A door on a machine's front shuts with its free edge 55 mm inside the side of a tower that stands forward beside it, so the tower's side needs a sunken pocket. The door is 697 mm high and swings on an axis 1162 mm from that edge and 31 mm in front of the main face; the tower's side is 3 mm thick and has a cut-out 727 mm high that reaches 395 mm forward of the main face, and the pocket may go 100 mm deep, to the plane where the front skin ends. The inside of the tower is sterile and gassed with peroxide, the pocket's hollow is open to the room, and six are made a year.

The swinging edge decides the length. It leaves the tower's side √(1162² − 1107²) = 353 mm forward of the hinge axis, which is 384 mm from the main face. The pocket follows the 395 mm cut-out, which reaches 11 mm further along the side. But the edge comes out at a slant, and the cut-out's front corner lies √(1107² + 364²) = 1165 mm from the axis, so the true gap is only 3 mm. The tower's side must therefore stand within 2 mm of its 1107 mm from the axis.

It is a tray of 2 mm 304, laser-cut and bent, 397 × 731 mm outside and 97 mm deep. That reaches from the inside of the tower's skin to the plane where the front skin ends.

Three sides have flanges. The fourth is open, because the front skin closes it there. The flanges stop short of each other at the corners so that the brake can form them. These corners are then welded shut, as the tray parts room air from sterile air.

The part in build123d (millimetres):

```python
"""Recess pan. Lets the small door reach into the tower's side.
The pocket's floor has its outer face on z = 0, and its mouth is at z = -97. Its open end, at x = 196.5, lies on the main face, and -X points forward."""

from collections import namedtuple
from build123d import *

SKIN = 3
PANEL_T = 2
Tower = namedtuple("Tower", "name x deep port")  # right side, depth, and the port from that side
NEAR = Tower("Near", -3660, 520, -740)
NICHE_X = -3760
TOWER_RECESS = (-395, 1135, 1862)


def outline(corners, plane=Plane.XY):
    """A face through corners (u, v); a third value rounds the corner, or chamfers it if negative."""
    turning = sum(a[0] * b[1] - a[1] * b[0] for a, b in zip(corners, [*corners[1:], corners[0]]))
    with BuildSketch(plane) as sketch:
        Polygon(*[c[:2] for c in (corners if turning > 0 else corners[::-1])], align=None)
        for u, v, size in [c for c in corners if len(c) > 2 and c[2]]:
            corner = sketch.vertices().sort_by_distance((u, v, 0))[0]
            fillet(corner, size) if size > 0 else chamfer(corner, -size)
    return sketch.sketch


def folded(path, t, bend=1):
    """The section of a folded sheet, which lies to the left of the path; inside radii are `bend` thicknesses."""
    ways = [(Vector(*b) - Vector(*a)).normalized() for a, b in zip(path, path[1:])]
    near, far = [], []
    for point, before, after in zip(path, [ways[0], *ways], [*ways, ways[-1]]):
        across = Vector(-before.Y - after.Y, before.X + after.X) * (t / (1 + before.dot(after)))
        turn = before.cross(after).Z
        radii = (0, 0) if abs(turn) < 1e-9 else ((bend + 1) * t, bend * t) if turn > 0 else (bend * t, (bend + 1) * t)
        near.append((*point, radii[0]))
        far.append((point[0] + across.X, point[1] + across.Y, radii[1]))
    return outline(near + far[::-1])


def tray(w, h, deep, t, open_right=False):
    """A panel with its face on z = 0, centred, and return flanges toward -Z that leave the corners open.
    With open_right there is no flange at +X, and the face ends 2 t short of w / 2.
    Where a tray must be tight, its corners are welded shut, which is not drawn"""
    edge = 2 * t
    across = [(-w / 2, -deep), (-w / 2, 0), (w / 2 - edge, 0)] if open_right else [(-w / 2, -deep), (-w / 2, 0), (w / 2, 0), (w / 2, -deep)]
    extrude(Plane.XZ * folded(across[::-1], t), h / 2 - edge, both=True)
    extrude(Plane.YZ * folded([(h / 2, -deep), (h / 2, 0), (-h / 2, 0), (-h / 2, -deep)], t), w / 2 - edge, both=True)


front, low, high = TOWER_RECESS
with BuildPart() as pan:
    tray(2 * PANEL_T + PANEL_T - front, high - low + 2 * PANEL_T, NEAR.x - SKIN - NICHE_X, PANEL_T, open_right=True)

result = pan.part
```
